This former carries the 10 kV winding of a cast-resin transformer in two sections, joined by a link and each wound 34 mm wide and 15 mm deep with 3 mm margins, under a 3 mm live screen. It slides over an earthed coil, 79 x 61 mm outside with 9.5 mm corners and 108 mm long, on a 60 x 42 mm core limb, and must centre itself on that coil and between wrapped core legs 114 mm apart. Live parts need 8.5 mm to the earthed coil, 15 mm to the legs and 16 mm between the two screens. The resin cast round it later, in a block 148 mm wide, has to fill every gap and bond, and 75 kV impulses occur. Quantity: 3,000 a year.

Epoxy like that of the later casting bonds to it once grit-blasted. It is cast by pressure gelation on two mandrels that draw out along the bore, which therefore widens by half a degree towards each end.

The winding floor lies 8.5 mm off the earthed coil: a wall about 5 mm thick and a gap for resin. Two 40 mm chambers stand either side of a 10 mm middle wall, with 4 mm end cheeks. The 34 mm windings and screens then lie 16 mm apart and 15 mm from the legs. The cheeks rise 2 mm above the screens.

Eight ramped ribs centre the bore with 0.15 mm of play and leave the resin free passage between them. A nose 113.7 mm long fits between the legs. A second one opposite lets the bobbin go on either way up. The later casting can't be relied on to fill the 0.15 mm of play at the ribs and the nose's ends, and a void there could discharge. Epoxy is therefore put into the play beforehand and sets in the drying oven, once all is centred.

Slots 8 mm wide through the cheeks pass the link and let resin in.

The part in CadQuery (millimetres):

```python
"""Bobbin. A chamber for each section, between cheeks that stand over the screens."""

import math

import cadquery as cq

EDGE_R = 1
DRAFT = 1
WINDOW_L = 120
STACK = 60
LIMB = 42
PAD = 3
EARTH_SCREEN_OUT = 9.5
BOBBIN_IN = 13
BOBBIN_OUT = 18
CHEEK_OUT = 38
TUBE_L = WINDOW_L - 2 * PAD
SECTION_L = 40
SECTION_GAP = 10
CHEEK_T = 4
PRIMARY_L = 2 * SECTION_L + SECTION_GAP
BOBBIN_L = PRIMARY_L + 2 * CHEEK_T
GUIDE_W, GUIDE_RAMP, NOSE_W, NOSE_T, BOBBIN_PLAY, CHEEK_SLOT = 4, 10, 10, 3, 0.15, 8
SIDES = (-1, 1)


def coil_layer(outer, length, taper=0):
    """A solid block round the core's top limb."""
    profile = cq.Sketch().rect(STACK + 2 * outer, LIMB + 2 * outer).vertices().fillet(outer)
    return cq.Workplane("YZ").placeSketch(profile).extrude(length / 2, both=True, taper=taper)


play = BOBBIN_PLAY

bobbin = coil_layer(BOBBIN_OUT, BOBBIN_L)
cheek_x = (BOBBIN_L - CHEEK_T) / 2
for x, thickness in ((-cheek_x, CHEEK_T), (0, SECTION_GAP), (cheek_x, CHEEK_T)):
    cheek = coil_layer(CHEEK_OUT, thickness).faces("|X").edges().fillet(EDGE_R)
    bobbin = bobbin.union(cheek.translate((x, 0, 0)))
bobbin = bobbin.cut(coil_layer(BOBBIN_IN, BOBBIN_L, taper=-DRAFT / 2))

# ramped ribs beside the corners, where the secondary doesn't bow
guide_h = BOBBIN_IN + 1 - EARTH_SCREEN_OUT - play
guide_top = BOBBIN_L / 2 - guide_h / math.tan(math.radians(GUIDE_RAMP))
for turn, flat, across in ((0, STACK, LIMB), (90, LIMB, STACK), (180, STACK, LIMB), (270, LIMB, STACK)):
    base = across / 2 + BOBBIN_IN + 1
    guide = (
        cq.Workplane("XZ")
        .polyline([
            (-BOBBIN_L / 2, base),
            (BOBBIN_L / 2, base),
            (guide_top, base - guide_h),
            (-guide_top, base - guide_h),
        ])
        .close()
        .extrude(GUIDE_W / 2, both=True)
    )
    for s in SIDES:
        bobbin = bobbin.union(
            guide.translate((0, s * (flat / 2 - GUIDE_W), 0)).rotate((0, 0, 0), (1, 0, 0), turn)
        )

# noses centre it between the wrapped legs
noses = (
    cq.Workplane("XY")
    .pushPoints([(0, 0, s * (LIMB + BOBBIN_IN + BOBBIN_OUT) / 2) for s in SIDES])
    .box(TUBE_L - 2 * play, NOSE_W, NOSE_T)
)
bobbin = bobbin.union(noses)

# slots for the series link and the resin
slots = (
    cq.Workplane("XY")
    .pushPoints([(0, s * (STACK + 2 * BOBBIN_OUT + CHEEK_OUT) / 2) for s in SIDES])
    .box(BOBBIN_L, CHEEK_OUT, CHEEK_SLOT)
)
bobbin = bobbin.cut(slots)

result = bobbin
```
